Sprung fingers in a 25 kV bushing grip this contact, which carries 200 A, is drawn out under load and gets replaced when worn. Measure from the face of the cable terminal that it seats on. The terminal has a 3/8-16 UNC thread 14.5 mm deep, with clear room to 19 mm. The fingers need a diameter of 12.7 mm, and the live metal must end 88.5 mm in front of the face. There a plastic quenching rod 12.5 mm across carries on; its 6.35 mm core reaches 17.5 mm back into this part and is bonded. The only tool on site is a 4 mm wire, pushed through crosswise, which gives way at 13.6 N m at most. The start of the thread must be found blind, down a deep socket. Make 30,000 a year, plus spares.

Full torque pulls the stud with about 7,100 N. The 7.4 mm neck then bears 166 MPa in tension, about 240 with the twist, too much for soft copper. Chromium copper, drawn and aged, holds it. It is bought as 12.7 mm bar, and the drawn skin stays as the contact face under the tin.

The stud is 18 mm long. Its last 3 mm are a plain pilot that finds the hole before the thread bites, and a 2.5 mm relief lets the shoulder seat.

The wire's hole is 4.2 mm, 63.5 mm from the seat. It leaves 74 mm² of copper, 2.7 A/mm². The core's hole is 6.5 mm wide and 18 deep, and almost 4 mm of copper remain between the two. The end tapers by 0.1 mm a side to 12.5, so the fingers slide onto the plastic without a notch.

The model, in CadQuery:

```python
"""Probe. Its shoulder is at z = 0. A plain pilot leads the stud into the lug; the 4 mm wire wrench goes through the cross hole"""

from math import radians, tan
import cadquery as cq

PROBE_D = 12.7
PROBE_L = 88.5
THREAD_D = 9.525
ROOT_D = 7.4
STUD_L, PILOT_L, RELIEF_L, WRENCH_AT, WRENCH_D, PIN_HOLE, PIN_DEPTH = 18, 3, 2.5, 63.5, 4.2, 6.5, 18
FOLLOWER_D = 12.5
END_BREAK = (PROBE_D - FOLLOWER_D) / 2  # the copper runs into the follower without a notch
POINT = tan(radians(20)) / 2  # length of a 140 degree drill's point, in diameters

crest = STUD_L - PILOT_L

# A corner is (along, diameter)
corners = [
    (STUD_L, 0), (STUD_L, ROOT_D - 2), (STUD_L - 1, ROOT_D), (crest, ROOT_D), (crest - 1, THREAD_D), (RELIEF_L, THREAD_D),
    (RELIEF_L, ROOT_D), (0, ROOT_D), (0, PROBE_D), (END_BREAK - PROBE_L, PROBE_D), (-PROBE_L, FOLLOWER_D), (-PROBE_L, PIN_HOLE),
    (PIN_DEPTH - PROBE_L, PIN_HOLE), (PIN_DEPTH + POINT * PIN_HOLE - PROBE_L, 0),
]

wrench_hole = (
    cq.Workplane("XZ", origin=(0, 0, -WRENCH_AT))
    .circle(WRENCH_D / 2)
    .extrude(PROBE_D, both=True)
)

probe = (
    cq.Workplane("XZ")
    .polyline([(d / 2, along) for along, d in corners])
    .close()
    .revolve(360, (0, 0, 0), (0, 1, 0))
    .cut(wrench_hole)
)

result = probe
```
